Top plate for a router's Z axis, 60 a year. Datum is the ball screw's vertical axis; "behind" is toward the gantry beam.

- It rests on the carriage plate's top edge: 200 wide, reaching 46 behind, with a 96 wide channel open to 26 behind.
- Screw bearing housing: 46 spigot, 68 flange on top, four M5 on a 57 circle.
- Motor, 80 square, hangs 100 behind. Its plugs reach 58 to one side. Its mounting plate slides on top to tighten a belt; M6 at ±32 and ±56 from the motor's axis.
- Spindle, 102 square, 97 in front, rises 15 into the plate.
- Dust hose, 108 outside, slides up and down 232 in front.
- M4 slide buffers underneath, 36 in front, ±70. M5 guard posts at ±50 beside the screw.

The screw can push up with 8.1 kN at peak. The plate travels with the carriage.

Everything here hangs on one flat plate, so I mill it from 25 aluminium to 20 thick, in 6061-T6 for low moving mass.

Upward thrust sets the fixing. Four M8 screws lie 28 behind the axis and the plate's heel is at 46, so together they see 8.1 x 46 / 18 = 21 kN, well within their preload. Bending at that line is 227 N m, about 24 MPa. Two pins 60 apart locate the plate. One sits in a round hole, the other in a slot that points at the first, so an error in their spacing does no harm. Both stand up from the carriage plate and enter from below, so the hole and the slot each have a lead-in of 0.5 x 45° at the lower edge; with it on top, the pin would meet a square edge.

The rear is an open fork, 86 wide, so the motor slides in from behind; a side notch lets its plugs lift out. The spindle gets a 112 square window. In front, the plate narrows to a ring with a 116 hole, which guides the hose with 4 mm of play all round and 12 mm of metal outside it. Both edges of that hole are rounded to a 3 mm radius, because square ones would scrape the hose as it slides.

The model, in CadQuery:

```python
"""Head plate. Holds the screw's bearings and the Z motor, whose plugs lift out through a notch; it reaches round the spindle to guide the dust hose."""

import math
import cadquery as cq


def row(count, pitch, middle=0):
    return [middle + (k - (count - 1) / 2) * pitch for k in range(count)]


def grid(across, along):
    return [(a, b) for a in across for b in along]


def ring(count, diameter, start=45):
    turns = [math.radians(start + k * 360 / count) for k in range(count)]
    return [(diameter / 2 * math.cos(t), diameter / 2 * math.sin(t)) for t in turns]


CLEAR = {4: 4.5, 5: 5.5, 6: 6.6, 8: 9, 10: 11, 12: 13.5}
CBORE = {5: 10, 6: 11, 8: 14}
LEAD_IN = 0.5
PIN_D = 6
PIN_SLOT = (8, PIN_D + 0.04)  # length and width of the slot for the second pin; the width is held to 0.02 each way
GUIDE = {
    25: dict(w=23, h=22, screw=6, hole=7, sink=(11, 9), top=40, gap=5.5, block=(84, 48), body=58, holes=(35, 35), deep=8),
    20: dict(w=20, h=17.5, screw=5, hole=6, sink=(9.5, 8.5), top=30, gap=4.6, block=(77.5, 44), body=50.5, holes=(36, 32), deep=6),
}
PLUG_REACH = 58
CARRIAGE_W = 200
SEAT_X = 4
HEAD_T, HEAD_END, HEAD_BOLTS, HEAD_PINS = 20, 143, grid([28], (-86, -60, 60, 86)), grid([36], row(2, 60))
HOSE_X = -232
HOSE_HOLE = 116
HOSE_FILLET = 3  # on both edges of the hole, so that they don't scrape the hose
HOSE_RING = 70
HEAD_WAIST, SPINDLE_WINDOW = -150, (112, 112)
TOP_BUFFER_AT = grid([-36], row(2, 140))
HOUSING_D = 46
HOUSING_BOLTS = ring(4, 57)
BELT_L = 320
BELT_PITCH = 5
PULLEY_TEETH = 24
MOTOR_X = (BELT_L - BELT_PITCH * PULLEY_TEETH) / 2
MOTOR_PLATE_BOLTS = grid(row(2, 64), row(2, 112))
MOTOR_FORK = 86
PLUG_NOTCH = 32
GUARD_POSTS = grid([0], row(2, 100))
SLIDE_BACK = SEAT_X - GUIDE[20]["top"]
SLIDE_T = 20
SPINDLE_W = 102
SPINDLE_X = SLIDE_BACK - SLIDE_T - SPINDLE_W / 2


def window(x, y, length, width):
    """A block with rounded corners, as thick as the plate, to cut an opening."""
    return cq.Workplane("XY").center(x, y).rect(length, width).extrude(HEAD_T).edges("|Z").fillet(7)


w = CARRIAGE_W / 2
part = (
    cq.Workplane("XY")
    .moveTo(HEAD_END, -w)
    .lineTo(HEAD_END, w)
    .lineTo(HEAD_WAIST, w)
    .lineTo(HOSE_X, HOSE_RING)
    .threePointArc((HOSE_X - HOSE_RING, 0), (HOSE_X, -HOSE_RING))
    .lineTo(HEAD_WAIST, -w)
    .close()
    .extrude(HEAD_T)
    .cut(window(MOTOR_X + MOTOR_FORK / 2, 0, 2 * MOTOR_FORK, MOTOR_FORK))
    .cut(window(MOTOR_X, MOTOR_FORK / 2, PLUG_NOTCH, 2 * (PLUG_REACH + 4) - MOTOR_FORK))
)
part = part.edges("|Z").edges(">X").fillet(5)
part = part.edges("|Z").filter(lambda edge: edge.Center().x < HEAD_WAIST + 1).fillet(30)
part = part.cut(cq.Workplane("XY").center(HOSE_X, 0).circle(HOSE_HOLE / 2).extrude(HEAD_T))
part = part.cut(window(SPINDLE_X - 3, 0, *SPINDLE_WINDOW))
part = part.edges("%CIRCLE").filter(lambda edge: abs(edge.radius() - HOSE_HOLE / 2) < 0.01).fillet(HOSE_FILLET)

# holes from the top
part = (
    part.copyWorkplane(cq.Workplane("XY", origin=(0, 0, HEAD_T)))
    .pushPoints([(0, 0)])
    .cskHole(HOUSING_D, HOUSING_D + 2 * LEAD_IN, 90)
    .pushPoints(HEAD_BOLTS)
    .cboreHole(CLEAR[8], CBORE[8], 9)
    .pushPoints([*HOUSING_BOLTS, *GUARD_POSTS])
    .hole(5)
    .pushPoints([(MOTOR_X + x, y) for x, y in MOTOR_PLATE_BOLTS])
    .hole(6)
    .pushPoints(TOP_BUFFER_AT)
    .hole(4)
)

# hole for the first locating pin, with a lead-in from below
part = (
    part.copyWorkplane(cq.Workplane(cq.Plane((*HEAD_PINS[0], 0), (1, 0, 0), (0, 0, -1))))
    .pushPoints([(0, 0)])
    .cskHole(PIN_D, PIN_D + 2 * LEAD_IN, 90)
)

# A slot for the pair's second pin, with a lead-in. It points at the first pin, so it clocks the piece and leaves their spacing free.
for wider, deep, taper in ((0, HEAD_T, 0), (2 * LEAD_IN, LEAD_IN, 45)):
    slot = (
        cq.Workplane("XY", origin=(*HEAD_PINS[1], 0))
        .slot2D(*(size + wider for size in PIN_SLOT), 90)
        .extrude(deep, taper=taper)
    )
    part = part.cut(slot)

result = part
```
